The moving end of a cable chain is held at the top of a robot's lifting ram.

- Datum: the ram's axis on top of its cap.
- The cap is 230 mm wide and 120 mm deep. It takes M8 screws at 30 and 75 mm to the right, 30 mm before and behind the axis.
- A cable grommet on the axis has a 42 mm rim.
- The chain is 66 mm wide, centred 157 mm to the right, with its front face 144 mm ahead of the axis. Two M5 screws, 20 mm apart, hold its end 19 mm above the cap.
- The chain's end starts 16 mm below the cap's top and must hang freely past it.
- Two leads leave the chain upward, turn 57 mm above the cap and enter the grommet.
- Load: about 30 N, with jerks.
- Height above the cap: 65 mm at most.
- 60 a year.

The chain hangs in front and to the right of the cap, so the bracket has a floor to reach out and a wall to hold the chain from the front. Both come from one 4 mm S235 sheet, cut by laser and bent once.

The floor is screwed down with four M8 screws and reaches 148 mm forward. It ends 112 mm to the right, which leaves 12 mm to the chain hanging past it. The wall runs on to 190 mm, level with the chain's outer edge.

At 60 mm high, the wall also covers the leads where they turn over toward the ram.

The floor's left edge lies on the ram's axis. A 44 mm half-round notch there clears the grommet's rim, so the bracket can come off without pulling the leads out.

CAD program (OpenSCAD, mm):

```openscad
// Chain bracket.

$fn = 96;
eps = 0.01;

CLEARANCE_5 = 5.5;
CLEARANCE_8 = 9;
BEAM_TOP = 2000;
SIZE_25_HEIGHT = 40;
SIZE_25_SEAT_HEIGHT = 10;
SIZE_20_HEIGHT = 30;
SIZE_20_SEAT_HEIGHT = 8;
DECK = 20;  // saddles, slide plates and uprights
SADDLE_Z = SIZE_25_SEAT_HEIGHT + SIZE_25_HEIGHT;
BRIDGE_HEIGHT = 100;
BRIDGE_FOOT_HEIGHT = 25;
BRIDGE_TOP = BEAM_TOP + SADDLE_Z + DECK + BRIDGE_FOOT_HEIGHT + BRIDGE_HEIGHT;
SLIDE_Z = SIZE_20_SEAT_HEIGHT + SIZE_20_HEIGHT;
SLIDE_FRONT = -125;
RAM_WIDTH = 100;
HOUSING_HALF = RAM_WIDTH / 2 + SLIDE_Z;  // from the ram's axis to the side plates and the upright
RAM_Y = SLIDE_FRONT - DECK - HOUSING_HALF;
RAM_LENGTH = 1975;
FLANGE_HEIGHT = 25;
RAM_END_HEIGHT = 10;
RAM_TOP = FLANGE_HEIGHT + RAM_LENGTH + RAM_END_HEIGHT;
CAP_HEIGHT = 15;
CAP_SCREWS = 60;
GROMMET_NOTCH = 44;
FLANGE_Z = 930;
LINK_PITCH = 50;
LINK_CHEEK = 4;
Z_CHAIN_WIDTH = 50;
Z_CHAIN_HEIGHT = 36;
Z_CHAIN_END_SCREWS = 20;
END_SCREW = 35;
BEND = 5;  // hinges in a half turn
LOOP = LINK_PITCH / tan(90 / BEND);  // its radius of 77 is 8 diameters of the thickest cable
SHEET = 4;
SHEET_BEND = 4;
Z_CHAIN_X = 157;
Z_CHAIN_Y = -205;
Z_CHAIN_TOP = 194;
Z_CHAIN_LINKS = [14, 25];
TOP_BRACKET_FLOOR = 112;
TOP_BRACKET_WALL = 60;
TOP_BRACKET_BACK = 48;
TOP_BRACKET_NOTCH = 10;
TOP_BRACKET_SCREW = 75;

TOP_BRACKET_FRONT = Z_CHAIN_Y - RAM_Y - LOOP - Z_CHAIN_HEIGHT / 2 - SHEET;
TOP_BRACKET_WIDTH = Z_CHAIN_X + Z_CHAIN_WIDTH / 2 + 2 * LINK_CHEEK;
Z_CHAIN_END = BRIDGE_TOP + Z_CHAIN_TOP + (Z_CHAIN_LINKS[1] - Z_CHAIN_LINKS[0]) * LINK_PITCH - FLANGE_Z;

function pair(pitch, middle = 0) = [middle - pitch / 2, middle + pitch / 2];

function arc(centre, radius, from, to) =
    let (step = sign(to - from) * 360 / $fn)
    [for (a = [from : step : to]) centre + radius * [cos(a), sin(a)]];

// The section of a bent strip in x and z.
module angle_section(corner, reach, height, thickness = SHEET, radius = SHEET_BEND) {
    outer = radius + thickness;
    centre = [corner + outer, outer];
    polygon(concat(
        [[reach, 0], [reach, thickness]],
        arc(centre, radius, 270, 180),
        [[corner + thickness, height], [corner, height]],
        arc(centre, outer, 180, 270)
    ));
}

// x points to the rear, y to the left
module top_bracket_holes() {
    // cap
    for (x = pair(CAP_SCREWS), y = [-CAP_SCREWS / 2, -TOP_BRACKET_SCREW])
        translate([x, y, -eps])
            cylinder(d = CLEARANCE_8, h = SHEET + 2 * eps);

    // chain
    for (y = pair(Z_CHAIN_END_SCREWS, -Z_CHAIN_X))
        translate([TOP_BRACKET_FRONT - eps, y, Z_CHAIN_END + END_SCREW - RAM_TOP - CAP_HEIGHT])
            rotate([0, 90, 0])
                cylinder(d = CLEARANCE_5, h = SHEET + 2 * eps);
}

module blank() {
    difference() {
        rotate([90, 0, 0])
            linear_extrude(TOP_BRACKET_WIDTH)
                angle_section(TOP_BRACKET_FRONT, TOP_BRACKET_BACK, TOP_BRACKET_WALL);
        top_bracket_holes();
    }
}

module bracket() {
    difference() {
        blank();

        // the chain hangs past the floor
        translate([TOP_BRACKET_FRONT - eps, -TOP_BRACKET_FLOOR - TOP_BRACKET_WIDTH, -eps])
            cube([2 * TOP_BRACKET_WIDTH, TOP_BRACKET_WIDTH, TOP_BRACKET_NOTCH + eps]);

        translate([0, 0, -eps])
            cylinder(d = GROMMET_NOTCH, h = SHEET + 2 * eps);
    }
}

bracket();
```
